A floor-standing hydraulic hand pump keeps its oil in a tank between a front and a rear casting. This part is the tank's wall, and it also joins the two castings stiffly.
- Each casting has a round socket, 54.5 mm bore and 10 mm deep. The socket floors are 376 mm apart.
- Each socket's wall has an O-ring groove, 57.7 mm across, from 4 to 6.65 mm behind the mouth, for a 2 mm cord.
- A 10 mm rod on the axis clamps everything together with 24 kN.
- A user leaning on the handle bends the joints with up to 213 N·m; they must not open.
- It holds at least 650 cm³ of oil around the rod, at no more than air pressure.
- It lives on wet workshop floors.
- 4,000 a year.

The part is a strut as much as a tank, so I use S355 tube, 55 × 2.5 mm, sawn, turned at both ends and painted. Its 50 mm bore holds 709 cm³ around the rod.

The ends are turned to 54.4 mm, which leaves 0.05 mm of play all round in the sockets. The turned length is 11 mm, 1 mm more than the socket's depth, so the tube bottoms on the floor and not on its step. A slim chamfer at each tip, 0.5 mm over 1.5 mm, opens the O-ring as the tube goes in. The ring is then squeezed to 1.65 mm, or 17%.

The turned section is 361 mm², so 24 kN presses it with 66 MPa. Bending by 213 N·m takes away 47 MPa on one side. The joint therefore stays in compression all round.

CAD program (FreeCAD, mm):

```python
"""Reservoir."""

import FreeCAD as App
import Part
from FreeCAD import Vector

REAR_X = -42
TUBE_D, TUBE_WALL = 55, 2.5
SOCKET_D = 54.5
SOCKET_DEPTH = 10
SPIGOT_D, SPIGOT_L = SOCKET_D - 0.1, SOCKET_DEPTH + 1
CAP_X = -398
FLOOR_X = REAR_X + SOCKET_DEPTH
TUBE_L = FLOOR_X - CAP_X + SOCKET_DEPTH
TUBE_FORM = [(SPIGOT_D / 2 - 0.5, 0), (SPIGOT_D / 2, 1.5), (SPIGOT_D / 2, SPIGOT_L), (TUBE_D / 2, SPIGOT_L + 0.5)]


bore_r = TUBE_D / 2 - TUBE_WALL
profile = TUBE_FORM + [(r, TUBE_L - z) for r, z in TUBE_FORM[::-1]] + [(bore_r, TUBE_L), (bore_r, 0)]
points = [Vector(r, 0, z) for r, z in profile]
face = Part.Face(Part.makePolygon(points + points[:1]))
tube = face.revolve(Vector(0, 0, 0), Vector(0, 0, 1), 360)

result = tube
Part.show(result)
```
